Balls of 40.0 to 40.6 mm pass through this piece into a throwing head, which rolls on it by hand. The piece itself tilts in a yoke. 8,000 a year.

From the tilt axis where it crosses the ball path (y rearward, mm):
- Yoke: cheeks at x ±27, a 5 mm shoulder screw with M4 thread on the left, an M4 knob on the right. Round the knob the right cheek has a land 10 wide at x 25.8, which the knob draws against this piece. The right cheek carries a V-ridge 1 high that must click every 10° from -30° to +30°, at radius 11 to 14.5 ahead of the axis. Two tongues 3 wide reach y +2 at z ±21.9 and stop the tilt.
- Head: bore 47.3, running from y -16 to -38, open to radius 26.5 between y -24.1 and -19.65 and between y -31 and -26.1. A sprung 5 mm ball at its top, y -22, must find a stop every 45° through ±90°. A 3 mm pin at its bottom, y -28.5, reaches in to radius 23.9 and ends the roll; 2 N m by hand.
- A 0.6 wire spring at y -43 has legs at x ±19 that must reach the balls.
- 40 N down at y -102.

Tilt, roll and ball path all meet here, and a single moulding keeps them in line. Polycarbonate takes the hand loads and the repeated clicking of the ridge.

The tube is 47 outside and 42.2 in the bore, so a 40.6 ball still has play. Its mouth flares to 43.6 to catch balls when tilted. As a beam it is hardly loaded: 4.1 N m gives about 1 MPa.

A flange 4 thick and 52 across holds the head endways. Five notches in its edge take the sprung ball. Two blocks beside it meet the pin at ±90°; 2 N m at 25 mm radius is 80 N, which bends their roots to about 19 MPa.

The side lugs have 5 mm holes for M4 brass inserts, since the knob is turned at every change of tilt and would wear a plastic thread. The right lug carries the sector with seven V-grooves. Should one groove take all 4.1 N m, it would see some 92 MPa, so the knob's clamping has to help; that is to be tested. Slots admit the tongues and the wire legs.

CAD program (CadQuery, mm):

```python
"""Tilt tube."""

import math
import cadquery as cq

DUCT = 43  # clear width of the ball ducts
DRAFT = 0.6
PLAY = 0.2  # between mouldings
INSERT_HOLE = 5  # the maker's hole for M4 heat-set inserts; their knurl, which stands over this and melts in, isn't drawn
YOKE_T = 3
CHEEK_X = 27
TILT, TILT_STEP = 30, 10  # seven settings
SECTOR_R0, SECTOR_R1, TOOTH_H, TOOTH_FLANK = 11, 14.5, 1, 50  # toothed sector on the tube, and the ridge of the cheek that lies in it
BRIDGE_W, BRIDGE_Y, BRIDGE_Z = 3, 2, 21.9  # two tongues carry the balls across the tilt joint; their tips, from the tilt axis
TUBE_R, TUBE_BORE, MOUTH_BORE, MOUTH_Y, TUBE_END_Y = 23.5, 42.2, 43.6, -1.5, -50
FLANGE_R, FLANGE_Y, FLANGE_T = 26, -22, 4
ROLL = 90
ROLL_STEP = 45
DETENT_D = 5
DETENT_DEPTH = 1.1
STOP_PIN_D = 3
KEEPER_Y = -43
KEEPER_WIRE = 0.6
KEEPER_X = 19
BLOCK_Y = -16
HEAD_SCREWS = [(-102, 28.5), (-28.5, 35.5)]


def box(x0, x1, y0, y1, z0, z1):
    return cq.Workplane("XY", origin=(x0, y0, z0)).box(x1 - x0, y1 - y0, z1 - z0, centered=False)


def polar(r, angle):
    return r * math.cos(math.radians(angle)), r * math.sin(math.radians(angle))


def lean(height, draft=DRAFT):
    return height * math.tan(math.radians(draft))


CHEEK_OUT, LUG_X, LUG_OUT, LUG_HALF, PAD_D, PAD_X = CHEEK_X + YOKE_T, 21.6, 25.4, 9, 10, CHEEK_X - 0.1
CLAMP_X = 25.7


def tooth(y0, y1):
    """The V that the cheek's ridge and the sector's grooves share, along y."""
    half = lean(2 * TOOTH_H, 90 - TOOTH_FLANK)
    return (
        cq.Workplane("XZ", origin=(0, y0, 0))
        .polyline([(CHEEK_X - TOOTH_H, 0), (CHEEK_X + TOOTH_H, -half), (CHEEK_X + TOOTH_H, half)])
        .close()
        .extrude(y0 - y1)
    )


STOP_Y = HEAD_SCREWS[1][0]
SLOT_Y = BRIDGE_Y * math.cos(math.radians(TILT)) - BRIDGE_Z * math.sin(math.radians(TILT))  # the yoke's tongues meet the slots' ends here

rear, front = FLANGE_Y + FLANGE_T / 2, FLANGE_Y - FLANGE_T / 2
tube = (
    cq.Workplane("XY")
    .polyline([
        (0, TUBE_END_Y),
        (TUBE_R - lean(front - TUBE_END_Y), TUBE_END_Y),
        (TUBE_R, front),
        (FLANGE_R, front),  # the head turns on this flange
        (FLANGE_R - lean(FLANGE_T), rear),
        (TUBE_R, rear),
        (TUBE_R - lean(MOUTH_Y - rear), MOUTH_Y),
        (0, MOUTH_Y),
    ])
    .close()
    .revolve(360, (0, 0, 0), (0, 1, 0))
)

# roll notches
notches = (
    cq.Workplane("ZX", origin=(0, front, 0))
    .polarArray(FLANGE_R - DETENT_DEPTH + DETENT_D / 2 + 0.1, -ROLL, 2 * ROLL, 2 * ROLL // ROLL_STEP + 1)
    .circle(DETENT_D / 2 + 0.1)
    .extrude(FLANGE_T, taper=-DRAFT)
)
tube = tube.cut(notches)

# pivot lug
lug = (
    cq.Workplane("ZX", origin=((LUG_X + CHEEK_OUT) / 2, MOUTH_Y, 0))
    .rect(2 * LUG_HALF, CHEEK_OUT - LUG_X)
    .extrude(SECTOR_R1 - MOUTH_Y, taper=DRAFT)
    .intersect(cq.Workplane("YZ").circle(SECTOR_R1).extrude(LUG_OUT))
)
block = box(LUG_X - 2, LUG_OUT, BLOCK_Y + 1.2, MOUTH_Y, -LUG_HALF, LUG_HALF)
stop = box(TUBE_R - 1, FLANGE_R, STOP_Y - 2, STOP_Y + 2, STOP_PIN_D / 2, STOP_PIN_D / 2 + 3)  # roll stop
for part in (lug, block, stop):
    tube = tube.union(part).union(part.mirror("YZ"))

# slot of the retaining spring
keeper = box(KEEPER_X - KEEPER_WIRE / 2, FLANGE_R, KEEPER_Y - 0.6, KEEPER_Y + 0.6, -TUBE_R, TUBE_R)
tube = tube.cut(keeper).cut(keeper.mirror("YZ"))

tube = tube.union(cq.Workplane("YZ", origin=(-PAD_X, 0, 0)).circle(PAD_D / 2).extrude(PAD_X - LUG_OUT))  # bears on the left cheek
tube = tube.union(cq.Workplane("YZ", origin=(LUG_OUT, 0, 0)).circle(PAD_D / 2).extrude(CLAMP_X - LUG_OUT))  # bears on the right cheek's land

# sector, with a groove for each tilt setting
span = 180 - TILT - TILT_STEP / 2
sector = (
    cq.Workplane("YZ", origin=(LUG_OUT, 0, 0))
    .moveTo(*polar(SECTOR_R0, span))
    .lineTo(*polar(SECTOR_R1, span))
    .threePointArc((-SECTOR_R1, 0), polar(SECTOR_R1, -span))
    .lineTo(*polar(SECTOR_R0, -span))
    .threePointArc((-SECTOR_R0, 0), polar(SECTOR_R0, span))
    .close()
    .extrude(CHEEK_X - LUG_OUT)
)
tube = tube.union(sector)
for angle in range(-TILT, TILT + 1, TILT_STEP):
    tube = tube.cut(tooth(1 - SECTOR_R0, -SECTOR_R1 - 1).rotate((0, 0, 0), (1, 0, 0), angle))

bore = (
    cq.Workplane("XY")
    .polyline([
        (0, TUBE_END_Y),
        (TUBE_BORE / 2 + lean(front - TUBE_END_Y), TUBE_END_Y),
        (TUBE_BORE / 2, front),
        (MOUTH_BORE / 2, MOUTH_Y),
        (0, MOUTH_Y),
    ])
    .close()
    .revolve(360, (0, 0, 0), (0, 1, 0))
)
tube = tube.cut(bore)

# slots for the yoke's tongues
slot_half = BRIDGE_W / 2 + PLAY
slot_mouth = slot_half + lean(-SLOT_Y)
slots = (
    cq.Workplane("XY")
    .polyline([(-slot_half, SLOT_Y), (slot_half, SLOT_Y), (slot_mouth, 0), (-slot_mouth, 0)])
    .close()
    .extrude(DUCT, both=True)
)
tube = tube.cut(slots)

tube = tube.cut(cq.Workplane("YZ").circle(INSERT_HOLE / 2).extrude(CHEEK_X, both=True))

result = tube
```
